The lid over a drone's battery bay, 300 a year. Crews open it in rain, in gloves, at every battery change.

Heights count from the seat, a flat step in the body's rim.
- Seat: flat from radius 150.3 to 153.0 mm, then rounded off into the shoulder. The body's shoulder below it is part of a sphere of 202 mm radius, centred 131 mm under the seat. The lid should continue it flush, so that water runs off.
- Inside, a stiffening ring of 295 mm, 1.5 mm thick, is bonded 4.9 mm above the seat. It carries the hinge and presses a gasket, which pushes back with 65 N.
- Hinge: 24 mm wide, at the rear, pin 154.5 mm from the axis.
- Latch keeper: at the front, on two 2 mm rivets 10 mm apart, 13 mm up the surface.
- Battery plugs reach 11.3 mm above the seat, out to radius 110.
- Low mass; knocks must not crack it.

The body's sphere already gives the right shape: carried on over the hatch, it sheds water and rises 71 mm, far above the battery plugs. A dome is also stiff for its thickness. Since a separate ring takes hinge and gasket forces, the shell can be as thin as 1.05 mm.

Polycarbonate takes knocks without cracking. At 300 a year I vacuum form it over a single dome, which needs no matched mould, and trim it on a router.

The edge is cut to 306 mm diameter. It stands on the flat of the step's tread, out to where this starts to round off, and so stops the lid when the latch pulls.

At the rear a notch, 26 mm wide, clears the 24 mm hinge and its knuckle. It has 2 mm corners, which also keep cracks from starting. Two 2.1 mm holes at the front take the keeper's rivets.

The part in FreeCAD (millimetres):

```python
"""Canopy. Here z counts from the plane of the drone's arms, so the seat lies at z = 51; the hinge is at +Y."""

import math
import FreeCAD as App
import Part
from FreeCAD import Vector

HEIGHT = 500
ARM_Z = 378
TRIM = 0.1  # a trimmed edge is drawn so far short of what it meets; epoxy or paint takes that up
DOME_R = 202
DOME_Z = HEIGHT - ARM_Z - DOME_R  # centre of the sphere that canopy and shoulder share
CANOPY_D, SEAM_Z = 306, 51  # the canopy's edge, which shuts on the tread of the rim's step
CANOPY_WALL = 1.05
CORNER_R = 2  # left by the router
NOTCH_W, NOTCH_Y = 26, 147
RIVET_HOLE = 2.1
KEEPER_S = 13
KEEPER_RIVET_X = 5
SEAM_TILT = math.degrees(math.acos((SEAM_Z - DOME_Z) / DOME_R))


def on_dome(s, x=0):
    """On the dome at the latch, s above the seam and x to the side; z points outward."""
    turn = (App.Rotation(Vector(1, 0, 0), SEAM_TILT - math.degrees(s / DOME_R))
            * App.Rotation(Vector(0, 1, 0), math.degrees(x / DOME_R)))
    return App.Placement(Vector(0, 0, DOME_Z) + turn.multVec(Vector(0, 0, DOME_R)), turn)


KEEPER_RIVETS = [on_dome(KEEPER_S, s * KEEPER_RIVET_X) for s in (-1, 1)]


def dome_cap(inset, bottom):
    """The dome's sphere, inset from the skin, above the height bottom."""
    radius = DOME_R - inset
    latitude = math.degrees(math.asin((bottom - DOME_Z) / radius))
    return Part.makeSphere(radius, Vector(0, 0, DOME_Z), Vector(0, 0, 1), latitude, 90, 360)


canopy = dome_cap(0, SEAM_Z + TRIM).cut(dome_cap(CANOPY_WALL, SEAM_Z - 1))
canopy = canopy.common(Part.makeCylinder(CANOPY_D / 2, DOME_R))

# notch for the hinge
notch = Part.makeBox(NOTCH_W, NOTCH_W, NOTCH_W, Vector(-NOTCH_W / 2, NOTCH_Y, SEAM_Z))
notch = notch.makeFillet(CORNER_R, [e for e in notch.Edges if e.BoundBox.ZLength > NOTCH_W / 2])
canopy = canopy.cut(notch)

rivet_hole = Part.makeCylinder(RIVET_HOLE / 2, 4 * CANOPY_WALL, Vector(0, 0, -2 * CANOPY_WALL))
for place in KEEPER_RIVETS:
    canopy = canopy.cut(rivet_hole.transformed(place.toMatrix()))

result = canopy
Part.show(result)
```
